A pit nitriding furnace, built 60 times a year, holds its work in one upright basket, and a ring round the basket's mouth must stiffen it and take the hooks of a four-leg sling. The basket's wall, of 310 stainless, is 706 mm outside and 3 mm thick, with Ø32 mm holes 40 mm below its top edge at 45°, 135°, 225° and 315°; basket and load together weigh 4.8 kN, which an uneven sling may put on two opposite hooks. Lifting happens below 150 °C, but the ring also soaks for up to 50 hours in split ammonia at 500 to 580 °C, while a hood's skirt, 762 mm inside, hangs round it down to 94 mm below the top edge and the basket may stand 9 mm off centre.

The ring has to spread hook loads into a thin wall and stay joined to it through every heating. I make it of 310 like the wall, so both grow alike and the weld between them isn't strained by unequal growth. A strip 8 mm thick and 80 mm high is laser-cut, rolled to 706 mm inside and closed with a weld.

- **Stiffness:** for the same height, 8 mm resists bending (8/3)³ = 19 times as well as the 3 mm wall, which matters because slanting sling legs pull the mouth inward. It isn't enough for legs at 45°: two opposite hooks then pull inward with 2.4 kN each, and at an eye, where 48 mm of height is left, ring and wall together see 0.318 x 2400 x 356 / (48 x 11² / 6) = 280 MPa in bending, while 310 yields at about 210 MPa. So I ask the sling's designer for a cross-shaped spreader that holds its four legs plumb, on a 714 mm circle, and bears the whole 4.8 kN on any two opposite arms. The basket must never be lifted by this ring without it. With legs 5° off plumb, the bending at an eye is 280 x tan 5° = 25 MPa.
- **Eyes:** four Ø32 holes at mid-height line up with those in the wall. They leave 24 mm of metal above. With 2.4 kN on one hook, the ring alone sees 2400 / (2 x 24 x 8) = 6 MPa in shear.
- **Outside:** at Ø722 it stands 20 mm inside the hood's skirt, and still 11 mm with the basket 9 mm off centre.

The part in CadQuery (millimetres):

```python
"""Basket rim."""

import cadquery as cq

WORK_R = 350
BASKET_T = 3
BAND_T, BAND_H, HOOK_HOLE, HOOK_A = 8, 80, 32, (45, 135, 225, 315)

outer = WORK_R + BASKET_T + BAND_T
inner = WORK_R + BASKET_T
height = BAND_H

piece = cq.Workplane("XY").circle(outer).circle(inner).extrude(height)

# eyes for a four-leg sling, whose legs must hang plumb from a spreader
eye = (
    cq.Workplane("YZ", origin=(inner - BAND_T, 0, height - BAND_H / 2))
    .circle(HOOK_HOLE / 2)
    .extrude(3 * BAND_T)
)
for azimuth in HOOK_A:
    piece = piece.cut(eye.rotate((0, 0, 0), (0, 0, 1), azimuth))

result = piece
```
